Where a drone's arm harness leaves the hinge casting, it runs in the open for a short way before a cowl takes it in. This part shields it there from spray, grit and chafing.

What it meets:
- a casting wall 6 mm thick with a round hole, 26 mm at the inner face and 26.4 mm at the outer;
- up to eight leads in a bundle 19 mm across, which bends sideways soon after the wall;
- free room outside the wall: 42 mm long and 40 mm across. Cover at least 38 mm of it.

It is fitted by hand from outside, without tools, and must stay in when the leads are tugged. The casting does not move against the cowl. Expect sun, pesticide, fertiliser and a daily hose-down at up to 40 °C. 160,000 are needed a year.

Sun and farm chemicals, and a part that must squeeze through its own hole, point to EPDM rubber.

The inner end is a plug with a bead 27.6 mm across. It passes the 26 mm hole when pressed and opens behind the wall. The neck is about 0.1 mm oversize all round, so it fills the hole.

Outside, the boot runs 40.5 mm in eight ribs, 31 mm over the crests and 26 in the valleys. The ribs let it follow the bundle sideways without kinking. The wall measures 1.6 mm radially, about 1.1 mm through the ribs' flanks, and the narrowest bore, 22.1 mm, leaves room round the 19 mm bundle.

It is moulded over a core and stripped off. The widest part of the core is 27.8 mm, so the valleys, 22.8 mm inside, stretch by 22%, which the rubber stands.

The part in FreeCAD (millimetres):

```python
"""Root boot."""

import FreeCAD as App
import Part
from FreeCAD import Vector

BOOT_HOLE = 26


def turned(*profile):
    """A profile (radius, z) revolved about z."""
    points = [Vector(r, 0, z) for r, z in profile]
    face = Part.Face(Part.makePolygon(points + points[:1]))
    return face.revolve(Vector(0, 0, 0), Vector(0, 0, 1), 360)


def boot_line(inset):
    r = BOOT_HOLE / 2 - inset
    lip = [(r - 0.35, -8)] if inset else [(r + 0.1, -8), (r + 0.8, -6.4), (r + 0.8, -6.05), (r + 0.1, -6.05)]
    return [*lip, (r + 0.3 - inset / 4, 0)] + [(r + 2.5 * (k % 2), 0.5 + 2.5 * k) for k in range(1, 17)]


boot = turned(*boot_line(0), *boot_line(1.6)[::-1])

result = boot
Part.show(result)
```
